A drone's wing stub has a pocket in its belly where the slack of the wing's leads is stowed. A cover closes the pocket for good. 100 a year are needed.

Datum: floor under the chord plane; x span, y to the back, z to the nose.
- Pocket: x = 76 to 132, z = 231 to 348, corners 4 mm.
- The cover's inner face lies at y = -3 and its outer face continues the wing's belly. The wing's chord runs from z = 160 to 433 at x = 72, 14.5% thick, and from 152 to 399 at x = 132, 11% thick. Between them it runs from 157.5 to 417.5 at x = 90, 12.4% thick, and from 155 to 408 at x = 110, 11.4% thick. The wing is cambered: its mean line bows from the chord toward the back, by up to 1.4 mm at x = 72 and 3.9 mm at x = 132. The percentages are those of NACA four-digit sections with a sharp trailing edge. The wing's is 3 mm thick, which adds to the thickness with the square root of the distance from the leading edge: 1.6 mm at 30% of the chord, half of it on the belly.
- Two 10 mm spars cross at z = 242 and 320. Their axes lie at y = -2.5 at x = 76 and rise outward at 3 degrees.
- Leave as much room as possible for leads. Only air loads act on it.

With only air loads to carry, the cover can be a shallow foam tray. I mould it in polyurethane, like the wing surface it has to match, with the hollow drawn straight from the inside.

A 0.3 mm joint all round lets it drop into the pocket and leaves space for glue. Its rim is 3.7 mm wide and reaches in to y = -3, which gives a bonding edge round the pocket. Inside the rim only a 3.5 mm wall remains under the belly skin, and the rest is free for leads.

The spars run partly below the inner face, so the rim has round notches for them, cut to 10.2 mm.

The part in CadQuery (millimetres):

```python
"""Root patch right."""

import math
import cadquery as cq

ROOT = 161  # seam between centre section and panel
DIHEDRAL = 3
SEAM = 0.3  # joint round an inlay or lid
BOND = 0.2
SHELL = 3.5
RIB = 4
TRAILING = 3  # thickness of every trailing edge
REFLEX = 0.8  # share of the chord at which the mean line crosses the chord
STUB_ROWS = [(34, 474, 148, 0.19, 0), (46, 466, 158, 0.18, 0.01), (56, 456, 161.5, 0.17, 0.02), (72, 433, 160, 0.145, 0.05),
             (90, 417.5, 157.5, 0.124, 0.1), (110, 408, 155, 0.114, 0.13), (132, 399, 152, 0.11, 0.15), (ROOT, 389, 149, 0.11, 0.15)]
PATCH_X = (76, 132)
PATCH_Z = (231, 348)
PATCH_FLOOR = -3
SPAR_D = 10
SPAR_Y = 2
FRONT_SPAR_Z, REAR_SPAR_Z = 320, 242
JUNCTION_X = 48


def middle(pair):
    return (pair[0] + pair[1]) / 2


def span(pair):
    return pair[1] - pair[0]


def faired(rows, count):
    """Rows at even steps, on curves that pass through the given ones and never overshoot them."""
    steps = [math.dist(a[:2], b[:2]) for a, b in zip(rows, rows[1:])]
    rates = [[(v - u) / h for u, v in zip(a, b)] for a, b, h in zip(rows, rows[1:], steps)]
    slopes = [rates[0], *([2 * p * q / (p + q) if p * q > 0 else 0 for p, q in zip(a, b)] for a, b in zip(rates, rates[1:])), rates[-1]]
    out = []
    for i in range(count - 1):
        s, k = i * sum(steps) / (count - 1), 0
        while s > steps[k]:
            s, k = s - steps[k], k + 1
        t, h = s / steps[k], steps[k]
        out.append([(1 + 2 * t) * (1 - t) ** 2 * a + t * (1 - t) ** 2 * h * p + t * t * (3 - 2 * t) * b + t * t * (t - 1) * h * q
                    for a, b, p, q in zip(rows[k], rows[k + 1], slopes[k], slopes[k + 1])])
    return [*out, rows[-1]]


def half_thickness(s, chord, ratio):
    """NACA four-digit thickness at the share s of the chord, opened to a blunt trailing edge."""
    return 5 * ratio * chord * (0.2969 * s ** 0.5 - 0.126 * s - 0.3516 * s ** 2 + 0.2843 * s ** 3 - 0.1036 * s ** 4) + TRAILING / 2 * s ** 0.5


def foil(lead, trail, ratio, camber=0):
    """(height, z) round an aerofoil: from the trailing edge over the back to the nose, and back along the belly."""
    chord, shares = lead - trail, [(k / 12) ** 2 for k in range(13)]
    stations = [(s, 1) for s in reversed(shares)] + [(s, -1) for s in shares[1:]]
    return [(camber * chord * s * (1 - s) * (REFLEX - s) + side * half_thickness(s, chord, ratio), lead - s * chord) for s, side in stations]


def foil_wire(points):
    points = [cq.Vector(*p) for p in points]
    return cq.Wire.assembleEdges([
        cq.Edge.makeSpline(points, parameters=list(range(len(points)))),
        cq.Edge.makeLine(points[-1], points[0]),
    ])


def wing_body(rows, count):
    return cq.Solid.makeLoft([foil_wire([(x, y, z) for y, z in foil(*section)]) for x, *section in faired(rows, count)])


def patch_block(inset, depth):
    """The patch outline, extruded from the patch floor toward the belly."""
    return (
        cq.Workplane("XZ", origin=(0, PATCH_FLOOR, 0))
        .center(middle(PATCH_X), middle(PATCH_Z))
        .rect(span(PATCH_X) - 2 * inset, span(PATCH_Z) - 2 * inset)
        .extrude(depth)
        .edges("|Y")
        .fillet(4)
    )


def spar_holes():
    """Drilled through a stub at the dihedral"""
    return (
        cq.Workplane("YZ", origin=(ROOT + 2, 0, 0))
        .pushPoints([(SPAR_Y, FRONT_SPAR_Z), (SPAR_Y, REAR_SPAR_Z)])
        .circle((SPAR_D + BOND) / 2)
        .extrude(-(ROOT + 2 - JUNCTION_X))
        .rotate((ROOT, 0, 0), (ROOT, 0, 1), DIHEDRAL)
    )


def make_root_patch_right():
    skin = cq.Workplane(obj=wing_body(STUB_ROWS, 12))
    # What the shell leaves free under its wall
    room = patch_block(RIB, 30).intersect(skin.translate((0, SHELL, 0)))
    return patch_block(SEAM, 25).intersect(skin).cut(room).cut(spar_holes())


result = make_root_patch_right()
```
